- The grip of a one-hand push whisk, which also holds its mechanism together. Datum: the outer face of the lower cap.
- Lower cap: 18.7 mm across at the face, widening at 30° from the axis to 21.24 mm at a height of 2.2 mm.
- Bushing collar: 21.3 mm across, plastic, between 10.5 and 19.5 mm.
- Top cap: 21.24 mm across, from 131.5 to 137 mm, with a 1.2 mm outer corner radius.
- Other parts inside reach a radius of 10.4 mm.
- Both caps must stay in under 100 N outward, and the top cap must not turn under 640 N mm (100 N on the spiral rod's 40 mm lead, friction left out).
- Comfortable in the hand: 19 to 25 mm across, at least 120 mm long, no sharp edges.
- Wet hands, dishwasher at 70 °C; 300,000 a year.

Both caps push outward, so the tube's own rims can hold them. I roll each rim in over its cap and need no screws or glue.

The piece is cut from welded 304 tube, 22 mm across with a 0.4 mm wall, and polished. The 21.2 mm bore gives the caps a 0.04 mm press and the plastic collar 0.1 mm. Pull hardly loads the wall: 100 N over 27 mm² is under 4 MPa. The rolled rims are the point to test.

The lower rim follows the cap's 30° bevel and ends 0.65 mm short of its face, so the cut edge never stands proud. The upper rim is rolled 45° round the cap's corner and stays just below its top. The caps act as anvils for the rolling, which is done at assembly.

The outer corner of each cut end is rounded to 0.15 mm after cutting, before the rims are rolled. Left square, the ends would miss the need for no sharp edges: the upper one lies under the palm, and its corner would be only 0.07 mm below the cap's top.

The model, in CadQuery:

```python
"""Handle tube. As set: both rims are rolled in over the caps."""

from math import cos, radians, sin, tan
import cadquery as cq

SHEET = 0.4  # wall of the tube
STEEL_TIGHT = 0.04
HANDLE_D, HANDLE_L = 22, 137
BEVEL_H = 2.2
BEVEL_ANGLE = 30
RIM_SHORT = 0.8  # the lower rim ends short of the cap's face, so its edge never stands proud
TOP_ROLL = 45  # how far the tube's rim is rolled round the top cap's corner
EDGE_ROUND = 0.15  # outer corner of each cut end, rounded before the rims are rolled
CAP_CORNER = 1.2
TUBE_R = HANDLE_D / 2 - SHEET
CAP_R = TUBE_R + STEEL_TIGHT / 2
BEVEL_SLOPE = tan(radians(BEVEL_ANGLE))
FACE_R = CAP_R - BEVEL_H * BEVEL_SLOPE

rim, knee = (FACE_R + RIM_SHORT * BEVEL_SLOPE, RIM_SHORT), (TUBE_R, (TUBE_R - FACE_R) / BEVEL_SLOPE)

# heights of the centres of the two bends
low = knee[1] + CAP_CORNER * tan(radians(BEVEL_ANGLE / 2))
top = HANDLE_L - CAP_CORNER
outer = CAP_CORNER + SHEET


def bend(z, radius, angle):
    """Point on a bend of the wall, by its angle above the horizontal."""
    a = radians(angle)
    return (TUBE_R - CAP_CORNER + radius * cos(a), z + radius * sin(a))


rim_outer = (
    rim[0] + SHEET * cos(radians(BEVEL_ANGLE)),
    rim[1] - SHEET * sin(radians(BEVEL_ANGLE)),
)

result = (
    cq.Workplane("XZ")
    .moveTo(*rim)
    .lineTo(*bend(low, CAP_CORNER, -BEVEL_ANGLE))
    .threePointArc(bend(low, CAP_CORNER, -BEVEL_ANGLE / 2), bend(low, CAP_CORNER, 0))
    .lineTo(*bend(top, CAP_CORNER, 0))
    .threePointArc(bend(top, CAP_CORNER, TOP_ROLL / 2), bend(top, CAP_CORNER, TOP_ROLL))
    .lineTo(*bend(top, outer, TOP_ROLL))
    .threePointArc(bend(top, outer, TOP_ROLL / 2), bend(top, outer, 0))
    .lineTo(*bend(low, outer, 0))
    .threePointArc(bend(low, outer, -BEVEL_ANGLE / 2), bend(low, outer, -BEVEL_ANGLE))
    .lineTo(*rim_outer)
    .close()
    .revolve(360, (0, 0, 0), (0, 1, 0))
    .edges("<Z or >Z")  # the outer corners of the two cut ends
    .fillet(EDGE_ROUND)
)
```
